- Rear half of a toy robot's left shoulder. Positions in mm: out from the toy's middle plane / up from the shoulder axis. The seam with the front half is depth zero.
- Hub on the axis: 12 across, with a flange 16 across from 47.9 to 51.5 out and a lug on it reaching 11 from the axis. An O-ring, cord 1.5, sits at 45.6 in a groove 10 across; its friction holds the arm where a child sets it. The lug must stop the arm.
- Elbow: a 9 mm square neck at 58.7 out, from −14.4 to −11.2 up; it must not turn. Above the neck a round head, 11.2 across and reaching up to −9.5, keeps the elbow from being pulled out.
- Lamp: a 5 mm LED at 70.8/18.8, facing forward, its flange 4.4 behind the seam. In front of it is a lens with a flange 15.6 across at the seam. Two 0.9 mm wires come through the hub.
- Front half: screw boss at 56.5/−3, locating hole 2.15 across at 55.9/18.
- Pull on the arm: 66.8 N.
- 200,000 a year.

This half has to clamp, stop and hold at once, so most of its shape is inside. Round the hub the bore has a 6.2 mm radius, which leaves 1.2 mm for the 1.5 mm cord: that squeeze makes the friction. The wall there sits behind the hub's flange, and half the arm's pull on its half ring is only 33/40 = 0.8 MPa. A rib 8.5 mm above the axis meets the lug.

The elbow's seat is square, with sides leaning 3 degrees so the mould opens; it grips the neck where its rounded corners begin. Ribs in the pod keep the lens's flange in its seat, and a hole between them takes the LED. A channel 6.4 mm across leads the wires up.

It is an ABS moulding with 1.6 mm walls, drawn backward from the seam. Left solid, the wall round the hub would be 4.1 mm thick: it would take (4.1/1.6)² = 6.6 times as long to cool, and sink at the bore that squeezes the cord. So a groove runs round its outside, 1 mm wide at 45.7 out and down to a 7.8 mm radius, which leaves 1.6 mm over the cord and 1.2 to 1.6 mm on either side. It widens outward, 3 degrees a side, so the mould opens. The rim beside it has one radius, 11.2 mm; a step up to 12 would leave a sliver 0.4 mm thick at the groove's edge. The wall left behind the flange bends under half the arm's pull: 33 × 4.7/37 = 4.2 N mm per mm, or 6 × 4.2/1.5² = 11 MPa, and ABS yields at about 40. The front half has the same thick wall, so its designer is asked for the same groove and rim, which then run on across the seam. One screw closes the joint, and a 2 mm peg keeps the halves from turning about it.

The part in CadQuery (millimetres):

```python
"""Shoulder rear left."""

import math
import cadquery as cq

DRAFT, DOME_DRAFT = 1, 1.5
SHUT_DRAFT = 3  # the edges of notches and slots, where cavity and core shut on each other
PORT_REACH = 16  # a seat that lies in a seam runs on so far outside its shell, and so out of the mould
GAP = 0.1  # between pieces that lie in each other
LINE = 0.7
LINE_DEPTH = 0.4
CLEAR = 2.6
WELL_D = 4.9
WELL_BOSS_D = 7.4
SEAT = 1.8
PANEL_H = 0.7
DOWEL_D, DOWEL_L, DOWEL_BOSS_D = 2, 2.5, 4.2
SHOULDER_X, BALL_X, BALL_R = 43.5, 53.4, 14.2
ARM_WALL, END_WALL = 1.6, 1.8
HUB_D = 12
HUB_NECK_D = 10
HUB_FLANGE_X = (47.9, 51.5)
HUB_GROOVE_X, HUB_GROOVE_R = (45.2, 46.2), (7.8, 14)  # thins the wall round the hub; the outer radius lies outside the skin
STOP_RIB_Z = 8.5
PAULDRON = [(46.8, -1, 0), (50.5, -0.5, 0), (55.3, 1.2, 0), (55.3, 5.6, 0), (62, 7.6, 12), (70, 5.5, 0), (70, 18, 0), (46.8, 18, 0)]
FIN_Z, FIN = 9.3, [(50.4, 0), (50.6, 6), (51.4, 9.6), (56, 12), (61.5, 8.4), (65.5, 3.6), (65.5, 0)]
CUFF_X, CUFF_D, CUFF_Z = 56.4, 19.4, -14.4
SHOULDER_SCREW, SHOULDER_PEG = (56.5, -3), (55.9, 18)
POD_X, POD_Z, POD_REAR = 71.2, 18.6, 13
POD = [(7.5, 9), (10.4, 1.5), (8.2, -6.4), (0.8, -10.7), (-7, -7.8), (-10.3, -0.6), (-7.2, 6.4), (0.2, 10)]
POD_LED_Y = 4.4
ELBOW_X = 58.7
ELBOW_NECK = (9, 1.6)
ELBOW_SEAT_T = 3.2
SHOULDER_LINE = [(64, -4.4), (59.6, -6.4), (59.6, -8.2), (51, -9.4)]


def tan(degrees):
    return math.tan(math.radians(degrees))


def polar(r, degrees, at=(0, 0)):
    return at[0] + r * math.cos(math.radians(degrees)), at[1] + r * math.sin(math.radians(degrees))


def heading(a, b):
    return math.degrees(math.atan2(b[1] - a[1], b[0] - a[0]))


def level(h):
    """The sketch plane across Y at h, in (x, z)."""
    return cq.Workplane("XZ", origin=(0, h, 0))


def span(u0, u1, v0, v1, r=0):
    return [(u0, v0, r), (u1, v0, r), (u1, v1, r), (u0, v1, r)]


def rect(u, v, w, h, r=0):
    return span(u - w / 2, u + w / 2, v - h / 2, v + h / 2, r)


def stroke(path, width=LINE):
    """The outline of a panel line along a path."""
    points = [cq.Vector(*p) for p in path]
    ways = [(b - a).normalized() for a, b in zip(points, points[1:])]
    mitres = [(a + b) * (1 / (1 + a.dot(b))) for a, b in zip([ways[0], *ways], [*ways, ways[-1]])]
    sides = [[(p.x - k * m.y * width / 2, p.y + k * m.x * width / 2, 0) for p, m in zip(points, mitres)] for k in (1, -1)]
    return sides[0] + sides[1][::-1]


def turning(points):
    return math.copysign(1, sum(a[0] * b[1] - b[0] * a[1] for a, b in zip(points, [*points[1:], points[0]])))


def stations(points, count=40):
    """Even steps along a smooth outline, each with its outward normal."""
    curve, way = cq.Edge.makeSpline([cq.Vector(*p) for p in points], periodic=True), turning(points)
    return [(curve.positionAt(k / count), curve.tangentAt(k / count).cross(cq.Vector(0, 0, way))) for k in range(count)]


def figure(sheet, points, grow=0):
    """An outline (u, v, corner radius) drawn on a workplane, grown all round."""
    way, corners = turning(points), []
    for a, b, c in zip([points[-1], *points], points, [*points[1:], points[0]]):
        before = cq.Vector(b[0] - a[0], b[1] - a[1]).normalized()
        after = cq.Vector(c[0] - b[0], c[1] - b[1]).normalized()
        turn = math.atan2(before.cross(after).z, before.dot(after))
        at = cq.Vector(b[0], b[1]) + (before + after).cross(cq.Vector(0, 0, way)) * (grow / (1 + before.dot(after)))
        r = max(b[2] + grow * math.copysign(1, turn * way), 0.1) if b[2] else 0
        reach = r * math.tan(abs(turn) / 2)
        if r:
            middle = at + (after - before).normalized() * (r * (1 / math.cos(turn / 2) - 1))
            corners.append((at - before * reach, middle, at + after * reach))
        else:
            corners.append((at,))
    outline = sheet.moveTo(corners[0][0].x, corners[0][0].y)
    for k, corner in enumerate(corners):
        if k:
            outline = outline.lineTo(corner[0].x, corner[0].y)
        if len(corner) > 1:
            outline = outline.threePointArc((corner[1].x, corner[1].y), (corner[2].x, corner[2].y))
    return outline.close()


def prism(points, h0, h1, draft=DRAFT, grow=0):
    """An outline extruded along Y from h0, narrowing toward h1 by its draft."""
    foot = figure(level(h0), points, grow)
    if not draft:
        return foot.extrude(h0 - h1)
    head = figure(level(h1), points, grow - abs(h1 - h0) * tan(draft))
    return cq.Workplane(obj=cq.Solid.makeLoft([foot.val(), head.val()], True))


def peg(at, d, h0, h1, draft=DRAFT):
    """A boss or a cored hole along Y: d across at h0, narrowing toward h1 by its draft."""
    return (
        cq.Workplane("XZ", origin=(at[0], h0, at[1]))
        .circle(d / 2)
        .workplane(offset=h0 - h1)
        .circle(d / 2 - abs(h1 - h0) * tan(draft))
        .loft(ruled=True)
    )


def dome(rim, crown, top, full, grow=0):
    """A smooth swelling along Y from a rim at 0 to a flat round crown (u, v, radius) at top; full: 2 round, 3 plump."""
    middle, ring = cq.Vector(crown[0], crown[1]), stations(rim)
    inner = [middle + (p - middle).normalized() * crown[2] for p, _ in ring]
    sections = []
    for k in range(13):
        c, s = max(math.cos(k * math.pi / 24), 0), math.sin(k * math.pi / 24)
        f, g = (w / (c**full + s**full) ** (1 / full) for w in (c, s))
        lean = grow - g * top * tan(DOME_DRAFT)
        points = [q + (p + n * lean - q) * f for (p, n), q in zip(ring, inner)]
        section = level(g * (top + grow)).spline(
            [(p.x, p.y) for p in points], periodic=True, parameters=list(range(len(points) + 1)), makeWire=True
        )
        sections.append(section.val())
    return cq.Workplane(obj=cq.Solid.makeLoft(sections))


def lathed(points, origin, axis):
    """A profile revolved half round an axis through the origin; a point with a third value is the middle of an arc."""
    profile = cq.Workplane("XZ", origin=origin).moveTo(*points[0])
    ring = [*points, points[0]]
    for k, p in enumerate(points):
        if len(p) == 2 and len(ring[k + 1]) == 2:
            profile = profile.lineTo(*ring[k + 1])
        elif len(p) == 2:
            profile = profile.threePointArc(ring[k + 1][:2], ring[k + 2])
    return profile.close().revolve(180, (0, 0), axis)


def coned(profile, k=0):
    """A profile for a round body that is parted along its axis: its flat faces lean 3 degrees. k: which value runs along the axis."""
    way, points = turning(profile) * (1 - 2 * k), [list(p) for p in profile]
    for i in range(len(profile)):
        a, b = profile[i - 1], profile[i]
        if a[k] == b[k] and len(a) == len(b) == 2:
            inner, outer = sorted((a[1 - k], b[1 - k]))
            for j in (i - 1, i):
                points[j][k] -= math.copysign(tan(3), way * (b[1 - k] - a[1 - k])) * (profile[j][1 - k] - (inner or min(outer / 2, HUB_NECK_D / 2)))
    ring = []
    for a, b in zip(points, [*points[1:], points[0]]):
        tips = [p[k] for p in (a, b) if p[1 - k] == 0]
        ring += [tuple(a), (tips[0], 0.5)[:: 1 - 2 * k]] if len(tips) == 1 else [tuple(a)]  # a small flat in place of a tip
    return ring


POD_OUTLINE = [(POD_X + u, POD_Z + v) for u, v in POD]
POD_AT = POD_X - 0.4, POD_Z + 0.2


def half_round(profile, z=0):
    """Half of a round body about x, behind the shoulder's seam; profile: (x, radius)."""
    return lathed(coned(profile), (0, 0, z), (-1, 0))


def half_post(x, profile):
    """Half of a round body about an upright axis; profile: (radius, z)."""
    return lathed(coned(profile, 1), (x, 0, 0), (0, 1))


def ball(grow=0):
    r, start = BALL_R + grow, SHOULDER_X + 2.3 if grow >= 0 else HUB_FLANGE_X[0] - 0.3
    end = polar(r, 20, (BALL_X, 0))
    return half_round([
        (start, 0),
        (start, r - 1.3 + 0.5 * (grow < 0)),
        ((start + BALL_X) / 2, r - 0.3 + 0.1 * (grow < 0), 0),
        (BALL_X, r),
        (*polar(r, 55, (BALL_X, 0)), 0),
        end,
        (end[0], 0),
    ])


def pod_neck(d, reach=20):
    way = heading((BALL_X, 0), (POD_X, POD_Z))
    neck = half_post(0, [(0, 9), (d / 2, 9), (d / 2, reach), (0, reach)])
    return neck.rotate((0, 0, 0), (0, 1, 0), 90 - way).translate((BALL_X, 0, 0))


def pod(grow=0):
    return dome(POD_OUTLINE, (POD_X - 0.5, POD_Z - 0.5, 1), POD_REAR, 2.1, grow)


def shoulder_room():
    cuff_r, cuff_z = CUFF_D / 2 - ARM_WALL, CUFF_Z + END_WALL
    return (
        ball(-ARM_WALL)
        .union(half_round([(52.1, 0), (52.1, 6), (52.8, 8.5), (55.8, 10.1), (60.3, 7.1), (63, 3.8), (63, 0)], FIN_Z))
        .union(half_post(CUFF_X, [(0, -6), (cuff_r, -6), (cuff_r, cuff_z), (0, cuff_z)]))
        .union(pod_neck(6.4))
        .union(pod(-ARM_WALL))
    )


def square_seat(x, size, r):
    """The seat of a square bar that lies in a seam. Its sides lean, and hold the bar where its corners begin."""
    w = size / 2
    wide, narrow = w + (w - r) * tan(SHUT_DRAFT), w - r * tan(SHUT_DRAFT)
    return [(x + wide, 0, 0), (x + narrow, w, r), (x - narrow, w, r), (x - wide, 0, 0), (x - narrow, -w, r), (x + narrow, -w, r)]


def shoulder_ports():
    """The seats of the hub and of the elbow's square neck."""
    hub = [(SHOULDER_X - PORT_REACH, 0), (SHOULDER_X - PORT_REACH, HUB_D / 2 + 0.2), (HUB_FLANGE_X[0], HUB_D / 2 + 0.2), (HUB_FLANGE_X[0], 0)]
    sheet = cq.Workplane("XY", origin=(0, 0, CUFF_Z - PORT_REACH))
    neck = figure(sheet, square_seat(ELBOW_X, *ELBOW_NECK), GAP).extrude(PORT_REACH + ELBOW_SEAT_T + 0.6)
    return [half_round(hub), neck]


def shoulder_half(keep):
    rings = [(SHOULDER_X, 0), (SHOULDER_X, 10.8), (SHOULDER_X + 0.4, 11.2), (SHOULDER_X + 3, 11.2), (SHOULDER_X + 3, 0)]
    (x0, x1), (r0, r1) = HUB_GROOVE_X, HUB_GROOVE_R
    lean = (r1 - r0) * tan(SHUT_DRAFT)
    groove = [(x0, r0), (x0 - lean, r1), (x1 + lean, r1), (x1, r0)]  # widens outward, since the cavity forms it
    cuff = [(0, -6), (CUFF_D / 2, -6), (CUFF_D / 2, CUFF_Z + 2), (CUFF_D / 2 - 0.5, CUFF_Z + 0.6, 0), (CUFF_D / 2 - 2, CUFF_Z), (0, CUFF_Z)]
    cap = [(60, 0), (60, 4.2), (BALL_X + BALL_R, 4.2), (BALL_X + BALL_R + 0.3, 3.8), (BALL_X + BALL_R + 0.3, 0)]
    stop = prism(span(HUB_FLANGE_X[0] - 1, HUB_FLANGE_X[1] + 0.3, STOP_RIB_Z, STOP_RIB_Z + 2), 0, 14, -DRAFT)
    seat = prism(rect(ELBOW_X, CUFF_Z + ELBOW_SEAT_T / 2, ELBOW_NECK[0] + 5, ELBOW_SEAT_T), 0, 14, -0.6)

    room = shoulder_room()
    for solid in [stop, seat, peg(SHOULDER_PEG, DOWEL_BOSS_D, 0, 9, -DRAFT), *keep]:
        room = room.cut(solid)

    half = (
        ball()
        .cut(prism(stroke(SHOULDER_LINE), 3, 16, 0).cut(ball(-LINE_DEPTH)))
        .union(prism(PAULDRON, 0, 16).intersect(ball(PANEL_H)))
        .union(half_round(FIN, FIN_Z))
        .union(half_round(rings))
        .union(half_round(cap))
        .union(half_post(CUFF_X, cuff))
        .union(pod_neck(10.4))
        .union(pod())
        .cut(room)
    )
    for port in [*shoulder_ports(), half_round(groove)]:
        half = half.cut(port)
    return half


def make_shoulder_rear_left():
    ribs = [prism(rect(POD_AT[0] + k * 5.6, POD_AT[1], 7.4, 1.1), 0.05, POD_REAR, -DRAFT) for k in (1, -1)]  # hold the lens down and seat the LED
    return (
        shoulder_half([peg(SHOULDER_SCREW, WELL_BOSS_D, 0, 16, -DRAFT), *ribs])
        .cut(peg(POD_AT, 6, POD_LED_Y, -1, -DRAFT))
        .union(peg(SHOULDER_PEG, DOWEL_D, 0, -DOWEL_L, 3))
        # The clearance hole through the screw's seat, and the well above it
        .cut(peg(SHOULDER_SCREW, CLEAR, -2, SEAT + 1, 0))
        .cut(peg(SHOULDER_SCREW, WELL_D, SEAT, 40, -0.6))
    )


result = make_shoulder_rear_left()
```
